Two of these carry the heated bed of a belt printer, one from each base rail. Measure from the middle of the rail's top. The rail is 40 mm wide, with M3 nut slots 10 mm either side of the middle. The bed's steel carrier rests with its underside 23 mm up, and has 3.4 mm holes 55 mm inboard, 22 mm to each side along the rail.

Up to 20 N presses down there, and any sag changes a nozzle gap of 0.1 mm. The bed above runs at 60 °C. The moving belt's edge is 70 mm inboard. Beside one of the two rails, the lid of an electronics box lies 0.8 mm above the rail's top. We need 20 a year.

Stiffness decides this part. It is an arm reaching 35 mm from the rail's edge to the carrier's screws, 58 mm wide and about 11.8 mm deep at its root. With 20 N and a modulus of 2,000 MPa it sags about 20 x 35³ / (3 x 2,000 x 8,000) = 0.02 mm, a fifth of the nozzle gap.

PETG stands the warmth of the bed better than PLA. The arm prints on its side, so the layers run along it, and it is nearly solid.

The underside starts 2 mm above the rail's top, 1.2 mm clear of the box's lid. It then steps up to a nose 8.5 mm thick, which takes two heat-set M3 inserts and ends 10 mm short of the belt. The rail screws stand in counterbores with 4 mm under their heads, one in each slot. A 3 mm skirt down the rail's outer side keeps the arm square.

The part in FreeCAD (millimetres):

```python
"""Bed support. Sits on either rail's top, y = 0 over its middle, and reaches in under the carrier."""

import FreeCAD as App
import Part
from FreeCAD import Vector

CLEAR = {2: 2.4, 3: 3.4, 4: 4.5, 5: 5.5}
GRID = 20
RAIL = 40
TRACK = 145  # middle of each rail from the middle of the belt
SLOT_IN, SLOT_OUT = TRACK - GRID / 2, TRACK + GRID / 2
SKIRT_T = 3
FOOT_T = 4  # under the head of each M3 that holds a printed piece to a slot nut
CARRIER_Z = 63
SUPPORT_W = 58
SUPPORT_H = 12
SUPPORT_SCREWS = ((21, -SLOT_IN), (-21, -SLOT_OUT))
CARRIER_SCREWS, SUPPORT_NOSE = ((-22, 90), (22, 90)), 85
PZ = Vector(0, 0, 1)
NZ = Vector(0, 0, -1)


def bore(d, start, way, length):
    return Part.makeCylinder(d / 2, length, Vector(*start), way)


side, reach, top = -RAIL / 2, TRACK - SUPPORT_NOSE, CARRIER_Z - RAIL
under = [(RAIL / 2, 2), (reach - 19, 2), (reach - 7, 14.5), (reach, 14.5)]  # over the control box, then stepped up beside the belt
points = [(side, -16), (side, 0), (RAIL / 2, 0), *under, (reach, top), (reach - 25, top), (RAIL / 2 - 3, SUPPORT_H),
          (side - SKIRT_T, SUPPORT_H), (side - SKIRT_T, -16)]
profile = Part.makePolygon([Vector(-SUPPORT_W / 2, y, z) for y, z in points + points[:1]])
support = Part.Face(profile).extrude(Vector(SUPPORT_W, 0, 0))

# round the skirt's top outer edge
corner = Vector(0, side - SKIRT_T, SUPPORT_H)
support = support.makeFillet(1.5, [e for e in support.Edges if e.CenterOfMass.distanceToPoint(corner) < 0.01])

bores = []
for x, y in SUPPORT_SCREWS:
    bores.append(bore(CLEAR[3], (x, y + TRACK, 0), PZ, FOOT_T))
    bores.append(bore(6.2, (x, y + TRACK, FOOT_T), PZ, SUPPORT_H))
for x, y in CARRIER_SCREWS:
    bores.append(bore(4, (x, TRACK - y, top), NZ, 7))  # heat-set inserts
for tool in bores:
    support = support.cut(tool)

result = support
Part.show(result)
```
